Between two flat steel rings, 268 mm apart and on one axis, goes the column that holds up a moving simulator cab. The lower ring has a 230 mm bore and hexagon screw heads on a circle of 322 mm. The upper has a 190 mm bore, with M10 nuts under it on a circle of 314 mm; their corners come in to a diameter of 295 mm. The worst load is 36 kN down together with 13 kN sideways, acting 443 mm above the lower ring. The column will be joined to both rings for good, in a dry hall, and five are needed a year.

Bending governs: 13 kN × 443 mm = 5.8 kN m at the lower ring. A round tube takes it equally from every side, and pipe only needs sawing square; 280 × 5 is not a standard size, so it is bought to order.

I go as wide as the nuts allow. At 280 mm outside, their corners clear the tube by almost 8 mm. With a 5 mm wall the section modulus is 292,000 mm³, so bending gives 20 MPa and the 36 kN over 4,320 mm² adds 8 MPa. S235 yields at 235 MPa, so strength is no issue; the width buys stiffness under a cab that keeps reversing, and the wall is thick enough for a sound fillet weld.

Both ends are plain, because the rings locate nothing but a square edge.

The part in CadQuery (millimetres):

```python
"""Pedestal tube."""

import cadquery as cq

PEDESTAL_D = 280
PEDESTAL_H = 268
PIPE_WALL = 5


def make_ring(bore, d, height):
    """A plain round tube that stands on z = 0."""
    return cq.Workplane("XY").circle(d / 2).circle(bore / 2).extrude(height)


def make_pedestal_tube():
    return make_ring(PEDESTAL_D - 2 * PIPE_WALL, PEDESTAL_D, PEDESTAL_H)


result = make_pedestal_tube()
```
